We want to fill the dead space beside the petrol tank with something that water can't, in eight equal pieces a boat, 96 a year.

The hull's bottom there rises outboard at 19.6°. Upright stringers divide the space: from the centreline, the inner gap runs from 244 to 414 mm, and the outer one starts at 426 and ends at the chine, near 605. Along the boat there are 850 mm free in each gap, for two pieces end to end; drain arches lie beyond and must stay clear. The stringers stand at least 220 mm high. Their feet are filleted with epoxy and taped with glass on both sides.

The only load is the piece's own lift, about 110 N. Bilge water, and perhaps petrol vapour, will surround it for the boat's life. Aim for at least 10 litres each.

Closed-cell foam keeps its lift even when its surface is damaged, which a hollow box doesn't. It comes in slabs, so a saw is all the tooling I need. It has to be polyurethane or cross-linked PVC, because petrol dissolves polystyrene, the commonest slab.

A square block on a sloping bottom would lean into the stringer and waste a wedge of space. I tilt the blade by 19.6°, so the section is a parallelogram: when its base lies on the hull, its sides stand upright. The base is 175 mm wide, measured across its chamfers, which is 175 × cos 19.6° = 164.9 across the boat. That leaves 5.1 mm in the inner gap for the tape on both stringers; a base of 180 mm would be 169.6 across and leave only 0.4. The fillets at the stringers' feet would still hold sharp edges off the hull, so both long lower edges have a chamfer of 30 mm along each face. In the sharper corner, of 70.4°, a fillet of 20 mm radius reaches 20 / tan 35.2° = 28.4 mm, so that clears it. The outer gap takes the same piece.

Two lengths of 420 mm leave the drain arches free. With 150 mm of thickness the volume is 0.42 × 0.175 × 0.15 m³, or 11.0 litres, and 10.7 once the chamfers are cut. Adhesive holds it down against its lift.

The part in CadQuery (millimetres):

```python
"""Buoyancy block, drawn with its base level: x runs along the boat from mid-length, y outboard from where the lower inboard edge would be without its chamfer.

In the boat it is tilted by the deadrise, outboard edge up, so that its sides stand upright.
"""

import math
import cadquery as cq


def sin(a):
    return math.sin(math.radians(a))


def cos(a):
    return math.cos(math.radians(a))


def tan(a):
    return math.tan(math.radians(a))


LINES = [  # x, half-breadth and height of the chine, width and rise of its flat, deadrise, flare of the side above it
    (-50, -50, 1008, 15, 66, 89, 6), (30, -2, 987, 17, 60, 84.5, 6.6), (200, 101, 942, 24, 44, 75.3, 8), (400, 209, 889, 31, 29, 65.2, 9.2),
    (700, 339, 816, 38, 16, 51.9, 10.3), (1000, 442, 757, 44, 9, 41.7, 10), (1400, 535, 693, 50, 5, 32.3, 6.6), (1800, 594, 650, 54, 4, 26.4, 4.2),
    (2200, 634, 620, 55, 4, 22.4, 3), (2600, 657, 604, 55, 4, 20.2, 2.2), (3000, 667, 600, 55, 4, 19.6, 2), (3200, 668, 600, 55, 4, 19.6, 2), (5010, 668, 600, 55, 4, 19.6, 2),
]
FOAM_LENGTH, FOAM_WIDTH, FOAM_T = 420, 175, 150
FOAM_CHAMFER = 30  # along each face, at both long lower edges: clears the fillets at the stringers' feet
DEADRISE = LINES[-1][5]
CHAMFER_Y, CHAMFER_Z = FOAM_CHAMFER * sin(DEADRISE), FOAM_CHAMFER * cos(DEADRISE)  # from a lower corner to the chamfer's end on the side
FOAM_SECTION = [
    (FOAM_CHAMFER, 0), (FOAM_WIDTH - FOAM_CHAMFER, 0), (FOAM_WIDTH + CHAMFER_Y, CHAMFER_Z),
    (FOAM_WIDTH + FOAM_T * tan(DEADRISE), FOAM_T), (FOAM_T * tan(DEADRISE), FOAM_T), (CHAMFER_Y, CHAMFER_Z),
]

block = cq.Workplane("YZ").polyline(FOAM_SECTION).close().extrude(FOAM_LENGTH / 2, both=True)

result = block
```
